- Gives a driven wheel of a robotic mower its grip on wet grass and slopes.
- The wheel is glass-filled polypropylene. Datum: its axis and outer face. From 4 to 44.5 mm behind that face, the rim's radius grows from 93.5 to 94.2 mm. The front 4 mm step down to a radius of 88 mm.
- The axle is 110 mm above the ground, which fixes the running radius. The tread may not be wider than the wheel, 44.5 mm.
- Each wheel carries about 42 N, pushes with up to 45 N at the ground and turns at 30 rpm. On side slopes it is also pushed along its axis.
- It must not creep round the rim or come off.
- Sun, mud, frost.
- Two per mower, 120,000 a year.

Creep on the rim is ruled out if the tread is moulded straight onto the wheel. I use a TPE that bonds to polypropylene and inject it around the finished wheel in a second mould. A 4 mm lip fills the step at the outer face, so a side push can't move the tread inward.

The base is about 6 mm thick, up to a radius of 100 mm. Teeth stand 10 mm above it to bite through the grass. There are two rows of 26, staggered by half a pitch, so a tooth meets the ground every 13 mm.

Each tooth tapers from about 8 mm near its root to 3 mm at its tip. If one tooth takes the full 45 N, it bends with about 1.5 MPa at the root. The mould parts between the rows, and the teeth narrow slightly toward both sides so that they release.

The part in FreeCAD (millimetres):

```python
"""Tread."""

import math
import FreeCAD as App
import Part
from FreeCAD import Vector


def grown(outline, by):
    """The outline with every side moved outward by that much."""
    corners = [Vector(u, v, 0) for u, v, _ in outline]
    sense = math.copysign(1, sum(a.cross(b).z for a, b in zip(corners, corners[1:] + corners[:1])))
    result = []
    for k, (p, (_, _, r)) in enumerate(zip(corners, outline)):
        a, b = (p - corners[k - 1]).normalize(), (corners[(k + 1) % len(corners)] - p).normalize()
        q = p + Vector(a.y + b.y, -a.x - b.x, 0) * (sense * by / (1 + a.dot(b)))
        result.append((q.x, q.y, r and max(r + by * math.copysign(1, sense * a.cross(b).z), 0.4)))
    return result


WHEEL_R, ROOT_R, FACE_R, WHEEL_WIDTH = 110, 100, 88, 44.5
RIM_R, TYRE_LIP = 93.5, 4  # core under the tread
TEETH = 26
TOOTH_ROOT = 9.2
TOOTH_TIP = 2.8


def ring(outline, z):
    """The outline as a wire at height z."""
    corners = [Vector(u, v, z) for u, v, _ in outline]
    turns = []
    for k, (p, (_, _, r)) in enumerate(zip(corners, outline)):
        if not r:
            turns.append((p,))
            continue
        a, b = (corners[k - 1] - p).normalize(), (corners[(k + 1) % len(corners)] - p).normalize()
        half = a.getAngle(b) / 2
        back, bulge = r / math.tan(half), r / math.sin(half) - r
        turns.append((p + a * back, p + (a + b).normalize() * bulge, p + b * back))
    edges = []
    for turn, following in zip(turns, turns[1:] + turns[:1]):
        if len(turn) > 1:
            edges.append(Part.Arc(*turn).toShape())
        edges.append(Part.LineSegment(turn[-1], following[0]).toShape())
    return Part.Wire(edges)


def prism(outline, z0, z1, draft):
    """The outline, true at z0, drawn to z1 and growing that way by the draft."""
    by = abs(z1 - z0) * math.tan(math.radians(draft))
    return Part.makeLoft([ring(outline, z0), ring(grown(outline, by), z1)], True, True)


def turned(section):
    """A section of corners (r, z, radius), revolved about z."""
    wire = ring([(*corner, 0)[:3] for corner in section], 0)
    wire.rotate(Vector(0, 0, 0), Vector(1, 0, 0), 90)
    return Part.Face(wire).revolve(Vector(0, 0, 0), Vector(0, 0, 1), 360)


def wheel_rim():
    return [(FACE_R - 0.3, -0.8), (FACE_R, -TYRE_LIP), (RIM_R, -TYRE_LIP), (RIM_R + 0.7, -WHEEL_WIDTH)]


middle = -WHEEL_WIDTH / 2
flank = [(ROOT_R - 1, TOOTH_ROOT / 2 + 1.8, 0), (ROOT_R + 1.6, TOOTH_ROOT / 2 - 0.5, 3), (WHEEL_R, TOOTH_TIP / 2 + 0.15, 0.7)]  # flared at the root
tooth = [*((u, -v, r) for u, v, r in flank), *flank[::-1]]
tread = turned([(FACE_R + 0.4, 0), *wheel_rim(), (ROOT_R, -WHEEL_WIDTH, 1), (ROOT_R + 0.3, middle), (ROOT_R, 0, 1)])
for edge, phase in ((0, 0), (-WHEEL_WIDTH, 180 / TEETH)):  # two staggered rows
    row = prism(tooth, middle, edge, -0.6)
    teeth = [row.rotated(Vector(0, 0, 0), Vector(0, 0, 1), phase + k * 360 / TEETH) for k in range(TEETH)]
    tread = tread.multiFuse(teeth).removeSplitter()

result = tread
Part.show(result)
```
